- The moving table of a linear slide, which also carries its upright drive. Datum: middle of the tool face; x along travel, z up, in mm.
- Four ball blocks, 34 wide, tops z −18, centres x ±35.5, y ±44.5, M4 on 26 × 26. The carriage locates the −y pair sideways.
- Tool: M5 at x ±25 and ±60, y ±47.5; 5 mm dowels at x 0, y ±47.5.
- Gearbox at x 113, y 2: 60 square, face z −7, pilot 50, M5 on a 70 circle. It slides ±1 in y, pushed by two M4 screws with locknuts, reached from +y.
- Its screws pull up a loose flange, 62 square, top z −12.
- Base walls: |y| 62.5 to 67.5, top z −13.
- Guards at x −70 and 164, M4. Sensor flag at y 69, two M3.
- A key must reach the +y rail's screws, y 44.5.
- Load 25 kg at up to 1.5 g, from the drive's peak thrust of 457 N; 8.2 kN on either end in a crash.
- 500 a year.

One piece of 6061-T6 plate holds the guides and the gearbox in fixed relation. It is milled underside first, so everything else is cut from the block seats.

The body is 18 mm thick over the blocks. A rib 2 mm deeper locates the −y pair. On the other side it stands 0.5 mm clear, so the second rail is not forced. The wings are 12 mm thick and pass 1 mm above the walls.

The gearbox sits in a 7 mm pocket over a 5 mm web, between it and the loose flange. The pilot hole is 50.1 mm wide along x and 2 mm longer across, and the screw holes are slots to match. The gearbox can therefore only slide in y.

Beside it the +y edge steps in to y 52. The push screws lie at z −4.5, with their nuts above the wall and inside the carriage's width. A 7.5 mm hole at x 108 lets a key down to the rail screws.

The model, in build123d:

```python
"""Carriage. Its origin is the middle of the tool face; SEAT_Z, TABLE_Z, FLAG_SCREW_Z, PUSH_Z and GUARD_SCREW_Z are heights above the base's underside, 67 below it."""

import math
from build123d import *

PITCH = {2.5: 0.45, 3: 0.5, 4: 0.7, 5: 0.8, 6: 1, 8: 1}  # M8 x 1 is a fine thread
CLEAR = {3: 3.4, 4: 4.5, 5: 5.5}
SINK = {3: 6, 4: 7.5, 5: 9.5}
LEAD_IN = 0.5
SEAT_Z = 25
RAIL_Y = 44.5
FLOAT = 0.5  # the second rail and its blocks stand this far off their shoulders
GUIDE_HEIGHT = 24
BLOCK_WIDTH = 34
BLOCK_HOLES = 26
BLOCK_PITCH = 71
TABLE_Z = 67
FRONT, TABLE_END, REAR = -70, 80, 164
CARRIAGE_WIDTH, NARROW_Y, WING, BODY_Y, CARRIAGE_CORNER, STEP_CORNER, TOP_CHAMFER = 138, 52, 12, 61, 2, 7, 1
BODY = TABLE_Z - SEAT_Z - GUIDE_HEIGHT
RIB, RIB_Y = 2, RAIL_Y - BLOCK_WIDTH / 2  # the master blocks' shoulder
BLOCK_SINK = 7
TOOL_XS, TOOL_Y, TOOL_THREAD, TOOL_DOWEL, TOOL_DOWEL_DEPTH = (-60, -25, 25, 60), 47.5, 10, 5, 8
KEY_HOLE_X, KEY_HOLE = 108, 7.5  # lets a key down to the far rail's screws
FLAG_HOLES, FLAG_SCREW_Z, SIDE_THREAD = 10, 61, 5.6
DRIVE_X, DRIVE_Y = 113, 2
POCKET_DEPTH, POCKET_LENGTH, POCKET_WIDTH, POCKET_GAP, POCKET_CORNER = 7, 70, 64, 1.5, 3.5
ADJUST = 1  # the gearbox slides this far each way to set the backlash
RECESS_LENGTH, RECESS_WIDTH, RECESS_CORNER = 64, 66, 4.5
PUSH_PITCH = 40
PUSH_Z = 62.5
PUSH_RELIEF = 8
GUARD_SCREW_Z = 57
FRONT_GUARD_YS = (-50, 0, 50)
REAR_GUARD_YS = (-50, 0, 44)
FRAME = 60
PILOT = 50
BOLT_CIRCLE = 70
BOLT_SQUARE = BOLT_CIRCLE / math.sqrt(2)
DOWN = (Align.CENTER, Align.CENTER, Align.MAX)


def row(count, pitch):
    return [(k - (count - 1) / 2) * pitch for k in range(count)]


def box_corners(x0, y0, x1, y1, radius=0):
    return [(x0, y0, radius), (x1, y0, radius), (x1, y1, radius), (x0, y1, radius)]


BLOCKS = [(x, y) for y in (-RAIL_Y, RAIL_Y) for x in row(2, BLOCK_PITCH)]
BLOCK_PATTERN = [(x, y) for x in row(2, BLOCK_HOLES) for y in row(2, BLOCK_HOLES)]
BLOCK_SCREWS = [(x + u, y + v) for x, y in BLOCKS for u, v in BLOCK_PATTERN]
TOOL_HOLES = [(x, y) for y in (-TOOL_Y, TOOL_Y) for x in TOOL_XS]
TOOL_DOWELS = [(0, -TOOL_Y), (0, TOOL_Y)]
BOLTS = [(x, y) for x in row(2, BOLT_SQUARE) for y in row(2, BOLT_SQUARE)]
PUSH_XS = [DRIVE_X + x for x in row(2, PUSH_PITCH)]
CARRIAGE_OUTLINE = [
    (FRONT, -CARRIAGE_WIDTH / 2, CARRIAGE_CORNER), (REAR, -CARRIAGE_WIDTH / 2, CARRIAGE_CORNER), (REAR, NARROW_Y, CARRIAGE_CORNER),
    (TABLE_END, NARROW_Y, STEP_CORNER), (TABLE_END, CARRIAGE_WIDTH / 2, CARRIAGE_CORNER), (FRONT, CARRIAGE_WIDTH / 2, CARRIAGE_CORNER)]
POCKET_X = DRIVE_X - FRAME / 2 - POCKET_GAP
POCKET = box_corners(POCKET_X, DRIVE_Y - POCKET_WIDTH / 2, POCKET_X + POCKET_LENGTH, DRIVE_Y + POCKET_WIDTH / 2, POCKET_CORNER)
RECESS = box_corners(DRIVE_X - RECESS_LENGTH / 2, DRIVE_Y - RECESS_WIDTH / 2, DRIVE_X + RECESS_LENGTH / 2, DRIVE_Y + RECESS_WIDTH / 2, RECESS_CORNER)
PUSH_WALL = NARROW_Y - DRIVE_Y - POCKET_WIDTH / 2
PILOT_SLOT = PILOT + 0.1


def outline(corners, plane=Plane.XY):
    """A sketch through corners (u, v, radius)."""
    with BuildSketch(plane) as sketch:
        with BuildLine():
            Polyline(*[c[:2] for c in corners], close=True)
        make_face()
        for radius in {c[2] for c in corners} - {0}:
            spots = [c[:2] for c in corners if c[2] == radius]
            fillet([v for v in sketch.vertices() if any(math.dist((v.X, v.Y), s) < 1e-4 for s in spots)], radius)
    return sketch.sketch


def drill_depth(d, thread):
    return thread + 2 * PITCH[d]


def tapped(d, thread):
    """Blind tapped holes at the current locations."""
    Cylinder(d / 2, thread, align=DOWN, mode=Mode.SUBTRACT)
    Cylinder((d - PITCH[d]) / 2, drill_depth(d, thread), align=DOWN, mode=Mode.SUBTRACT)


def dowel_hole(d, depth):
    """Blind reamed holes with a lead-in at the current locations."""
    Cylinder(d / 2, depth, align=DOWN, mode=Mode.SUBTRACT)
    Cylinder(d / 2 - 0.1, depth + 1, align=DOWN, mode=Mode.SUBTRACT)
    Cone(d / 2, d / 2 + LEAD_IN, LEAD_IN, align=DOWN, mode=Mode.SUBTRACT)


with BuildPart() as carriage:
    extrude(outline(CARRIAGE_OUTLINE), BODY + RIB, dir=(0, 0, -1))
    chamfer(carriage.faces().sort_by(Axis.Z)[-1].edges(), TOP_CHAMFER)
    for side, shoulder in ((-1, RIB_Y), (1, RIB_Y - FLOAT)):  # block seats, and rebates over the walls
        steps = [(shoulder, -BODY - RIB), (shoulder, -BODY), (BODY_Y, -BODY), (BODY_Y, -WING), (CARRIAGE_WIDTH, -WING), (CARRIAGE_WIDTH, -BODY - RIB)]
        extrude(outline([(side * y, z, 0) for y, z in steps], Plane.YZ), REAR, both=True, mode=Mode.SUBTRACT)
    extrude(outline(POCKET), POCKET_DEPTH, dir=(0, 0, -1), mode=Mode.SUBTRACT)
    chamfer(carriage.faces().sort_by(Axis.Z)[-1].inner_wires()[0].edges(), LEAD_IN)
    extrude(outline(RECESS, Plane.XY.offset(-WING)), BODY, dir=(0, 0, -1), mode=Mode.SUBTRACT)
    with BuildSketch():
        with Locations((DRIVE_X, DRIVE_Y)):
            SlotCenterToCenter(2 * ADJUST, PILOT_SLOT, rotation=90)
    extrude(amount=-BODY, mode=Mode.SUBTRACT)
    chamfer(carriage.faces().filter_by(Plane.XY).filter_by_position(Axis.Z, -POCKET_DEPTH - 0.01, -POCKET_DEPTH + 0.01)[0].inner_wires()[0].edges(), LEAD_IN)
    with BuildSketch():
        with Locations(*[(DRIVE_X + x, DRIVE_Y + y) for x, y in BOLTS]):
            SlotCenterToCenter(2 * ADJUST, CLEAR[5], rotation=90)
    extrude(amount=-BODY, mode=Mode.SUBTRACT)
    with Locations(*BLOCK_SCREWS):
        CounterBoreHole(CLEAR[4] / 2, SINK[4] / 2, BLOCK_SINK)
    with Locations((KEY_HOLE_X, RAIL_Y)):
        Hole(KEY_HOLE / 2)
    with Locations(*TOOL_HOLES):
        tapped(5, TOOL_THREAD)
    with Locations(*TOOL_DOWELS):  # H7 for ISO 8734 pins
        dowel_hole(TOOL_DOWEL, TOOL_DOWEL_DEPTH)
    for x, ys, turn in ((FRONT, FRONT_GUARD_YS, -90), (REAR, REAR_GUARD_YS, 90)):
        with Locations(*[Location((x, y, GUARD_SCREW_Z - TABLE_Z), (0, turn, 0)) for y in ys]):
            tapped(4, SIDE_THREAD)
    for side in (-1, 1):  # the flag goes on either side
        with Locations(*[Location((x, side * CARRIAGE_WIDTH / 2, FLAG_SCREW_Z - TABLE_Z), (-side * 90, 0, 0)) for x in row(2, FLAG_HOLES)]):
            tapped(3, SIDE_THREAD)
    with Locations(*[Location((x, NARROW_Y, PUSH_Z - TABLE_Z), (-90, 0, 0)) for x in PUSH_XS]):
        CounterBoreHole(4 / 2, CLEAR[4] / 2, PUSH_RELIEF, PUSH_WALL)

result = carriage.part
```
